The mains side of a coil winder's iron housing has a port 84 mm wide and 70 mm high (71.5 mm at mid-width, from the casting's draft), in a recess of 106 x 90 mm with 5.5 mm corners and four M3 threads at 94 x 78 mm; design the removable plate that closes it against wire clippings and carries the 220 V parts, 2,000 a year, with no press tools. From the port's centre, a supply board 78 mm wide and 40 mm high lies 12 mm lower, 12 mm behind the plate, on four bought aluminium studs, tapped M3, that are welded to the plate's back at 68 x 30 mm and need no holes in it; the plate must also take a toggle switch with a 6 mm threaded neck and a body 8 mm wide and 13 mm high, a snap-in grip for a 5.7 mm cord (11 mm body with flats 10 mm apart and a 1.5 mm groove), and an M4 earth screw with toothed washers. Hands can touch the plate, so its earth path must stay under 0.1 ohm.

Aluminium sheet can be laser cut to this outline with no press tool, and as metal it can be earthed by one screw. The 1.5 mm thickness fits the cord grip's groove.

At 104 x 88 mm the plate lies in the recess with 1 mm to spare all round and laps the port by 10 mm at the sides and 8 to 9 mm above and below, which keeps clippings out. Four 3.4 mm holes match the M3 threads.

The supply board reaches up to 8 mm above centre, so the mains fittings sit higher. The switch and cord holes are 17 mm above centre, 24 mm to either side, which leaves 2.5 mm of height between switch body and board. The cord hole is 11 mm across with two flats 10 mm apart, so a twisted cord cannot turn its grip. The 4.3 mm earth hole sits between them, 26 mm above centre. A toothed washer bites through the paint; 0.1 ohm is to be tested.

CAD program (OpenSCAD, mm):

```openscad
// Rear plate.

$fn = 96;

SHEET = 1.5;
M3_HOLE = 3.4;
REAR = [104, 88];
REAR_SCREWS = [for (x = [-47, 47], y = [-39, 39]) [x, y]];
SWITCH_AT = [24, 17];
CORD_AT = [-24, 17];
SWITCH_HOLE = 6.2;
CORD_HOLE = 11;
CORD_FLATS = 10;
EARTH_AT = [0, 26];
EARTH_HOLE = 4.3;

// A flat piece; each set of holes is [diameter, places].
// Children are further cutouts in its outline.
module plate(size, corner, thickness, holes) {
    linear_extrude(thickness)
        difference() {
            offset(r = corner)
                square([size[0] - 2 * corner, size[1] - 2 * corner], center = true);
            for (hole = holes, place = hole[1])
                translate(place)
                    circle(d = hole[0]);
            children();
        }
}

// Two flats keep the cord grip from turning.
module flatted(diameter, flats) {
    intersection() {
        circle(d = diameter);
        square([flats, 2 * diameter], center = true);
    }
}

plate(REAR, 5, SHEET, [
    [M3_HOLE, REAR_SCREWS],
    [SWITCH_HOLE, [SWITCH_AT]],
    [EARTH_HOLE, [EARTH_AT]]
])
    translate(CORD_AT)
        flatted(CORD_HOLE, CORD_FLATS);
```
